A stiff cuff guides the wearer's thigh along a load-bearing strut, and its inside needs a lining.

Take the strut's centreline as x 0, with x rearward. The cuff is 62 mm high. Its inside is flat along the outer side of the thigh, then turns through 90° with a radius of 51 mm and runs across the front. The front face lies at x -103 and ends 84 mm in from the flat face. Slots for a strap begin at x 36 and must stay open. Two screws at x ±14, mid-height, hold the cuff. They pass through a slot in it that runs from x -18 to 29, so the cuff can be set up to 12.5 mm forward or 1.5 mm back from the place given here. Their heads sit on 15 mm washers and stand 4 mm proud of the flat face, towards her leg.

The strut carries the hoist's load, so the lining feels only the thigh's push while she walks, all shift, through work trousers. Sweat and dust are normal. 100 a year.

Comfort is the whole task: spread the thigh's push and bury two screw heads. Soft foam, 5 mm thick, does only the first. The heads stand 4 mm proud, so it leaves 1 mm of depth over them, and pressed by a fifth it lets them through to her leg. The pad is therefore 8 mm thick, in firm closed-cell foam: that leaves 4 mm over the heads, so they come level with its face only when it is pressed by half, and it doesn't soak up sweat.

It is cut flat, as a strip 62 mm high and about 192 mm long, and then shaped to the cuff. The outer radius of its bend is the cuff's 51 mm, so it lies against the shell without wrinkles. One slot, 16 mm wide, from x -23.5 out through the pad's rear end, clears the 15 mm washers, so the foam isn't pinched and the screws can still be reached. Two round 16 mm holes do that at only one setting: they leave 0.5 mm round the washers, and the cuff can be set 12.5 mm forward. From one end of the setting to the other, the washers reach from x -23 to x 34 on the pad, which is why the slot is open at the rear.

At the rear the pad stops at x 33, 3 mm short of the first strap slot. At the front it ends flush with the cuff and covers the whole face that the thigh leans on.

The part in CadQuery (millimetres):

```python
"""Cuff pad. x 0 is the strut's centreline, y 0 the cuff's outer face (its flat inside lies at y -8), z 0 mid-height."""

import cadquery as cq

WIDE_WASHER = (5.3, 15, 1.2)  # M5
SCREW_X = 14
CUFF_BACK = 1.5  # how far back the cuff can be set from the place given here
CUFF_H, CUFF_T, CUFF_FRONT, CUFF_REACH, CUFF_R, CUFF_SLOTS = 62, 8, -107, 92, 55, (38, 46)

PAD_T = 8  # firm closed-cell foam, 4 deep over the screw heads
PAD_TAIL = CUFF_SLOTS[0] - 5
PAD_FRONT = CUFF_FRONT + CUFF_T / 2
PAD_R = CUFF_R - CUFF_T / 2  # outside of the bend
BEND_X, BEND_Y = PAD_FRONT + PAD_R, -CUFF_T - PAD_R  # centre of the bend
SLOT_R = (WIDE_WASHER[1] + 1) / 2
SLOT_FRONT = -SCREW_X - CUFF_BACK - SLOT_R

# A band round the front of the thigh
pad = (
    cq.Workplane("XY")
    .workplane(offset=-CUFF_H / 2)
    .moveTo(PAD_TAIL, -CUFF_T)
    .lineTo(BEND_X, -CUFF_T)
    .tangentArcPoint((PAD_FRONT, BEND_Y), relative=False)
    .lineTo(PAD_FRONT, -CUFF_REACH)
    .lineTo(PAD_FRONT + PAD_T, -CUFF_REACH)
    .lineTo(PAD_FRONT + PAD_T, BEND_Y)
    .tangentArcPoint((BEND_X, -CUFF_T - PAD_T), relative=False)
    .lineTo(PAD_TAIL, -CUFF_T - PAD_T)
    .close()
    .extrude(CUFF_H)
)

# Open at the rear, so that it clears both washers wherever the cuff is set
slot = (
    cq.Workplane("XZ")
    .moveTo(CUFF_SLOTS[0], -SLOT_R)
    .lineTo(SLOT_FRONT + SLOT_R, -SLOT_R)
    .threePointArc((SLOT_FRONT, 0), (SLOT_FRONT + SLOT_R, SLOT_R))
    .lineTo(CUFF_SLOTS[0], SLOT_R)
    .close()
    .extrude(CUFF_T + PAD_T)
)

result = pad.cut(slot)
```
